- Holds two landing legs of an 80 kg cargo drone, one from each side, under the hub's 3 mm floor plate.
- Datum: the middle of the socket, on the plate's underside.
- Legs: 25 mm tubes with 2.5 mm walls, in one line, axis 15.5 mm below the plate. Each starts 8 mm from the middle and begins to bend at 95 mm.
- Plate: a 6.6 mm hole above the middle, under the M6 thread of a hub spacer that stands on the plate; 5.5 mm holes at 24 and 54 mm to each side, matched by holes in the legs.
- Beside it: the battery bay's face at 15.5 mm, which may be touched, and a cable grommet at 16 mm on the other side.
- A leg bends for good at about 250 N m. The socket must outlast it.
- Legs are changed in the field. 120 sockets a year.

Landing pushes both legs up at once, so their bending moments are equal and opposite. One block that takes both lets them cancel inside it. Two separate sockets would feed up to 250 N m each into a 3 mm plate.

The block is 6061-T6, 31 mm square and 184 mm long, which stops just short of the bends. It is bored 25.2 mm from both ends, 84 mm deep, leaving a solid 16 mm web for the M6 bolt. The walls are 2.9 mm at their thinnest. At the inner leg bolts, 250 N m gives about 90 MPa.

The M5 bolts pass through socket, leg and plate 38 mm or more inside the mouths, away from the tube's highest bending. They also let a leg be changed without disturbing the M6.

Milling from bar suits 120 a year. The lower edges have 5 mm chamfers, and each mouth has a small lead-in.

The part in CadQuery (millimetres):

```python
"""Leg socket. Takes a leg from each side, so that their moments cancel.
The origin is in the middle on the legs' axis, 15.5 below the plate's underside; z is up."""

import cadquery as cq

CLEAR = {2: 2.4, 3: 3.4, 4: 4.5, 5: 5.5, 6: 6.6}
LEAD = 0.5
SKID_START = 8
LEG_H, LEG_W, LEG_L, LEG_BORE, LEG_CHAMFER = 31, 31, 184, 25.2, 5
LEG_BOLT_X = (-54, -24, 24, 54)                 # well inside the mouths, where the legs are bent less

w, h, c = LEG_W / 2, LEG_H / 2, LEG_CHAMFER
socket = (
    cq.Workplane("YZ")
    .polyline([(w, h), (-w, h), (-w, c - h), (c - w, -h), (w - c, -h), (w, c - h)])
    .close()
    .extrude(LEG_L / 2, both=True)
    .faces(">X").workplane(origin=(0, 0, 0)).hole(LEG_BORE, LEG_L / 2 - SKID_START)
    .faces("<X").workplane(origin=(0, 0, 0)).hole(LEG_BORE, LEG_L / 2 - SKID_START)
    .faces("<X or >X").edges("%CIRCLE").chamfer(LEAD)
    .faces(">Z").workplane(origin=(0, 0, 0))
    .pushPoints([(x, 0) for x in LEG_BOLT_X])
    .hole(CLEAR[5], LEG_H)
    .faces(">Z").workplane(origin=(0, 0, 0)).hole(CLEAR[6], LEG_H)
)

result = socket
```
